The front springs of a small off-road vehicle push up against a removable bridge made of two upright steel plates across the frame. One foot on each side ties these plates down to a frame rail, a square tube 40 mm wide whose corners are rounded to 4 mm, which leaves a flat top 32 mm wide. The plates' facing sides are 116 mm apart, and two M8 bolts go down through the rail on its centre line, 33 mm in from each plate. When one wheel hits a bump, the bridge tries to lift off that rail with 6.7 kN. Spray and mud reach the joint. Twenty feet are needed a year.

Lifting is the case that matters: the bolts hold the foot down while the two plates pull its ends up. I make it a plain 8 mm plate of S355, laser-cut to 116 x 36 mm, so that it fits between the plates and is welded to both.

With 3.35 kN at each bolt, and the ends held by the deep plates, the moment at the weld is 3.35 x 33 x 83 / 116 = 79 N m. On a 36 x 8 section that is about 206 MPa, against a yield of 355. At 6 mm thick it would be 366 and would yield.

Seen from above, the width leaves 2 mm of rail showing on each side. The foot's edges stand 2 mm past the flat, over the rounded corners, while the bolts clamp it on the flat. Two 9 mm holes, 50 mm apart, give the M8 bolts a little play for a welded bridge that has to drop onto a welded frame.

CAD program (build123d, mm):

```python
"""Bridge foot. X is measured along the vehicle: the plates' facing sides lie at 820 and 936. Y = 0 is the rail's centre line, Z = 0 its top."""

from itertools import pairwise
from math import radians, sin, tan
from build123d import *

TUBE = 40
BRIDGE_X = (821, 935)
BRIDGE_T = 8
BRIDGE_BOLTS = (853, 903)
HOOP_T = 10
PLATE_T = 8
Z = Vector(0, 0, 1)
CUT = Mode.SUBTRACT


def seat(point, way):
    """A place whose Z points the given way: a screw's head lies on that side."""
    return Plane(point, z_dir=way).location


def rounded(points, closed=True):
    """Lines and arcs through corners (x, y) or (x, y, radius); in space (x, y, z, radius)."""
    spots = [Vector(*p[:3]) if len(p) > 3 else Vector(*p[:2]) for p in points]
    edges, ends = [], []
    for k, (p, at) in enumerate(zip(points, spots)):
        r = p[-1] if len(p) > 2 and (closed or 0 < k < len(points) - 1) else 0
        if r:
            a, b = (spots[k - 1] - at).normalized(), (spots[(k + 1) % len(spots)] - at).normalized()
            half = radians(a.get_angle(b)) / 2
            ends.append((at + a * (r / tan(half)), at + (a + b).normalized() * (r / sin(half) - r), at + b * (r / tan(half))))
        else:
            ends.append((at,))
    for here, there in pairwise(ends + ends[:closed]):
        edges += [Edge.make_three_point_arc(*here)] if len(here) > 1 else []
        edges += [Edge.make_line(here[-1], there[0])] if (here[-1] - there[0]).length > 1e-4 else []
    return Wire(edges)


def plate(points, lo, hi, plane=Plane.XY, mode=Mode.ADD):
    """An outline on a plane, extruded from lo to hi along the plane's normal."""
    with BuildSketch(plane.offset(lo)) as outline:
        add(Face(rounded(points)))
    extrude(outline.sketch, amount=hi - lo, dir=plane.z_dir, mode=mode)


def oblong(xs, ys, r=0):
    return [(xs[0], ys[0], r), (xs[1], ys[0], r), (xs[1], ys[1], r), (xs[0], ys[1], r)]


def span(size, middle=0):
    return middle - size / 2, middle + size / 2


def block(xs, ys, zs, r=0, along="z", mode=Mode.ADD):
    """A box between limits, with the edges along one axis rounded."""
    plane, a, b, (lo, hi) = {"z": (Plane.XY, xs, ys, zs), "x": (Plane.YZ, ys, zs, xs), "y": (Plane.XZ, xs, zs, (-ys[1], -ys[0]))}[along]
    plate(oblong(a, b, r), lo, hi, plane, mode)


def bores(places, d, depth):
    """A hole under each place."""
    add([p * Pos(0, 0, -depth) * Solid.make_cylinder(d / 2, depth) for p in places], mode=CUT)


def holes(points, d, way=Z, length=200):
    """A through hole at each point."""
    bores([seat(Vector(p) + way * (length / 2), way) for p in points], d, length)


inset = (BRIDGE_T - HOOP_T) / 2
with BuildPart() as foot:
    block((BRIDGE_X[0] + inset, BRIDGE_X[1] - inset), span(TUBE - 4), (0, PLATE_T))
    holes([(x, 0) for x in BRIDGE_BOLTS], 9)

result = foot.part
```
